An outdoor breaker's control cabinet needs a rainproof back and two ends, 300 a year. From the back's outer face (x), the linkage end (y) and the foot (z), in mm, the back passes, at y/z, M12 bolts at 595/70, 595/842, 1725/70, 1725/842, 117/900, 117/965, 250/900, 250/965, 75/590 and 75/790, M16 bolts at 255/590 and 255/710, a rod in a 60 opening at 65/938.5, a 48 plug at 222/927, an M16 union at 630/710, and M32 glands at z 560, y 1295, 1355, 1415, 1495, 1555 and 1615. At x/z, the linkage end takes a 362 x 252 window with corners of 36 radius at 237/305, a 25 plug at 226/727, an M40 vent at 497/113 and an M16 bolt at 525/910, the far end one at 45/910; a door frame faces x 570 from y 4 to 1786, and the roof falls 3° from z 1028 at the back. The roof's M6 screws pass both ends at 89/1007.3 and 478.5/986.9.

Rain gets in at seams, so the back and both ends are one sheet with four bends and no joint at the rear corners. The blank is about 2.97 m long and 1.03 m high, which still comes out of a 3 m sheet.

I use 2 mm DC01, which folds cleanly with a 2 mm inside radius. At the front each end turns in by 25 mm and laps over the edge of the door frame, which covers that joint and gives a place to weld.

The top edges of the ends are cut to the roof's 3° fall, and the roof's screw holes follow the same slope. Every other opening is cut in the flat by the same laser, with 13.5 and 18 mm holes for the M12 and M16 bolts.

The shell is powder-coated once the cabinet is welded, so the coat covers the cut edges too.

The part in OpenSCAD (millimetres):

```openscad
// Cabinet shell. Its returns lap over the door frame's edges.
// Drawn in its place on the breaker: the brief's zero lies at x 1315, y -1345, z 1220.

$fn = 96;
EPS = 0.1;

// Clearance holes for M6, M12 and M16
CLEARANCE_6 = 6.6;
CLEARANCE_12 = 13.5;
CLEARANCE_16 = 18;
GLAND_HOLE = 32.3;
FRAME_Y = 1150;
FRAME_TOP = 2090;
LEG_GAUGE = 60;
POST_Y = FRAME_Y - LEG_GAUGE;
RAIL_Z = 1290;
POLE_Y = 110;
THRUST_BOLTS = [for (y = [-1228, -1095], z = [2120, 2185]) [y, z]];
SWING = 44;
ROD_HOLE_AT = [-1280, 2158.5];
ROD_HOLE = 60;
CAB_BACK = 1315;
CAB_FACE = 1885;
CAB_Y0 = -1345;
CAB_Y1 = 445;
CAB_FOOT = 1220;
CAB_TOP = 2248;
CAB_T = 2;
CAB_RETURN = 25;
CAB_MID = (CAB_Y0 + CAB_Y1) / 2;
ROOF_FALL = 3;
ROOF_SCREWS = [[90, -16], [480, -16]];
DAMPER_HOLE = 48;
WINDOW = [362, 252];
WINDOW_R = 36;
SIDE_WINDOW = [1552, 1525];
LEFT_WINDOW = [-715, 1400];
PLUG_AT = [1541, 1947];
PLUG_HOLE = 25;
VENT_AT = [1812, 1333];
VENT_HOLE = 40.3;
LIFTING_BOLT_AT = [1840, 2130];
REAR_LIFTING_BOLT_AT = [CAB_BACK + CAB_FACE - LIFTING_BOLT_AT[0], LIFTING_BOLT_AT[1]];
CABINET_BOLTS = [for (y = [-750, 380], z = [RAIL_Z, FRAME_TOP - 28]) [y, z]];
MECHANISM_BOLTS = [[-POST_Y, 1810], [-POST_Y, 1930]];
HOUSING_BOLTS = [[-1270, 1810], [-1270, 2010]];
CONDUIT_Z = 1780;
CONDUIT_OFFSETS = [40, 100, 160];
MECHANISM_AT = [1624, -1200, 1930];
MAIN_AT = [-100, 134];
LEVER_Y = 77;
DAMPER_ARM = 90;
DAMPER_Z = MAIN_AT[1] + DAMPER_ARM * sin(90 + SWING / 2);
DAMPER_HOLE_AT = [MECHANISM_AT[1] + LEVER_Y, MECHANISM_AT[2] + DAMPER_Z];
GAUGE_PIPE_Z = 1930;
BULKHEAD_HOLE = 16.5;

front = CAB_FACE + CAB_T;
conduits = [for (distance = CONDUIT_OFFSETS, end = [-1, 1]) [POLE_Y + end * distance, CONDUIT_Z]];


module rectangle(width, height, radius) {
    offset(r = radius)
        square([width - 2 * radius, height - 2 * radius], center = true);
}

// The bent sheet, open at the front between its returns; CAB_T is also the bends' inside radius.
module sheet_section() {
    width = front - CAB_BACK;
    length = CAB_Y1 - CAB_Y0;
    difference() {
        translate([(CAB_BACK + front) / 2, CAB_MID])
            difference() {
                rectangle(width, length, 2 * CAB_T);
                rectangle(width - 2 * CAB_T, length - 2 * CAB_T, CAB_T);
            }
        translate([CAB_FACE - 1, CAB_Y0 + CAB_RETURN])
            square([CAB_T + 2, length - 2 * CAB_RETURN]);
    }
}

// The top of the walls, which falls toward the doors.
module on_roof_plane() {
    translate([CAB_BACK, CAB_MID, CAB_TOP])
        rotate([0, ROOF_FALL, 0])
            children();
}

// Holes through the back, at [y, z]
module drill_back(diameter, places) {
    for (place = places)
        translate([CAB_BACK - EPS, place[0], place[1]])
            rotate([0, 90, 0])
                cylinder(d = diameter, h = CAB_T + 2 * EPS);
}

// Holes along y, at [x, z], through a wall whose low side is at y
module drill_side(diameter, places, y, depth = CAB_T) {
    for (place = places)
        translate([place[0], y - EPS, place[1]])
            rotate([-90, 0, 0])
                cylinder(d = diameter, h = depth + 2 * EPS);
}

module shell() {
    difference() {
        translate([0, 0, CAB_FOOT])
            linear_extrude(CAB_TOP - CAB_FOOT + 1)
                sheet_section();

        on_roof_plane() {
            translate([-50, CAB_Y0 - CAB_MID - 10, 0])
                cube([front - CAB_BACK + 100, CAB_Y1 - CAB_Y0 + 20, 100]);
            drill_side(CLEARANCE_6, ROOF_SCREWS, CAB_Y0 - CAB_MID, CAB_Y1 - CAB_Y0);
        }

        translate([SIDE_WINDOW[0], CAB_Y0 - EPS, SIDE_WINDOW[1]])
            rotate([-90, 0, 0])
                linear_extrude(CAB_T + 2 * EPS)
                    rectangle(WINDOW[0], WINDOW[1], WINDOW_R);

        drill_side(PLUG_HOLE, [PLUG_AT], CAB_Y0);
        drill_side(VENT_HOLE, [VENT_AT], CAB_Y0);
        drill_side(CLEARANCE_16, [LIFTING_BOLT_AT], CAB_Y0);
        drill_side(CLEARANCE_16, [REAR_LIFTING_BOLT_AT], CAB_Y1 - CAB_T);

        drill_back(CLEARANCE_12, concat(CABINET_BOLTS, THRUST_BOLTS, HOUSING_BOLTS));
        drill_back(CLEARANCE_16, MECHANISM_BOLTS);
        drill_back(ROD_HOLE, [ROD_HOLE_AT]);
        drill_back(DAMPER_HOLE, [DAMPER_HOLE_AT]);
        drill_back(GLAND_HOLE, conduits);
        drill_back(BULKHEAD_HOLE, [[LEFT_WINDOW[0], GAUGE_PIPE_Z]]);
    }
}

shell();
```
